A pusher motor at the tail of a survey drone needs a plate between it and the ring-shaped carrier that plugs into the pod; 50 are needed a year. Measured from the motor's axis, the motor has a 30 mm base with four M3 threads on a 19 mm circle, at 45° to the axes, cooling openings about 11 mm out to the left, right and top, and three 2.6 mm leads side by side, at a pitch of 2.8 mm, that leave 10.6 mm below the axis. The carrier has a 26 mm bore, is bonded to the plate with epoxy and sits with it in a 34 mm square opening with 11.5 mm corners; the plate passes on 20 N of forward thrust and 0.38 N·m, stays firm beside a hot motor, and leaves room for a 4 mm magnet on the shaft's end, read by a 12 mm sensor on the plate's front face.

Thrust presses the plate onto its carrier, and the epoxy between them, some 400 mm² about 15 mm from the axis, takes the torque at less than 0.1 MPa and holds the pusher when thrust is off, so strength is easy; what matters is that the motor screws stay tight when the base is hot. Nylon would creep there. I use 3 mm phenolic laminate, drilled and profiled on a router, which needs only flat shapes.

The outline is 33 mm square with 11 mm corners, 0.5 mm clear of the opening all round. Four 3.4 mm holes match the motor, and the screw heads fall inside the carrier's 26 mm bore.

Three 5 mm vents, 10 mm from the axis, lie over the openings in the motor's base. Below, a notch 9.4 mm wide lets out the three leads, which take 8.2 mm side by side; about 2 mm of laminate remains between it and the nearest screw holes. The 8 mm centre hole clears the magnet, and the sensor is glued across it on the front face.

The part in CadQuery (millimetres):

```python
"""Firewall. Carries the pusher; three vents and the notch for its leads lie over the openings in the motor's base"""

import math
import cadquery as cq

SIDES = (1, -1)  # right, left
M3_CLEAR = 3.4
PUSH_MOTOR_HOLES = 19
FIREWALL_T = 3
FIREWALL_W = 33
FIREWALL_R = 11
FIREWALL_VENT = 5
FIREWALL_VENT_R, SHAFT_RELIEF = 10, 8
PHASE_NOTCH_W = 9.4
PHASE_NOTCH_Y = -8.8


def corners(width, length):
    return [(i * width / 2, j * length / 2) for j in SIDES for i in SIDES]


def motor_holes(holes):
    return corners(holes / math.sqrt(2), holes / math.sqrt(2))


def firewall_vents():
    return [(FIREWALL_VENT_R, 0), (0, FIREWALL_VENT_R), (-FIREWALL_VENT_R, 0)]


phase_notch = (
    cq.Workplane("XY")
    .center(0, PHASE_NOTCH_Y - FIREWALL_W / 4)
    .rect(PHASE_NOTCH_W, FIREWALL_W / 2)
    .extrude(FIREWALL_T)
    .edges("|Z")
    .fillet(2)
)

plate = (
    cq.Workplane("XY")
    .rect(FIREWALL_W, FIREWALL_W)
    .extrude(FIREWALL_T)
    .edges("|Z")
    .fillet(FIREWALL_R)
    .cut(phase_notch)
    .faces(">Z")
    .workplane(origin=(0, 0, FIREWALL_T))
    .pushPoints(motor_holes(PUSH_MOTOR_HOLES))  # motor base: four M3, 19 mm across
    .hole(M3_CLEAR)
    .pushPoints(firewall_vents())
    .hole(FIREWALL_VENT)
    .pushPoints([(0, 0)])
    .hole(SHAFT_RELIEF)
)

result = plate
```
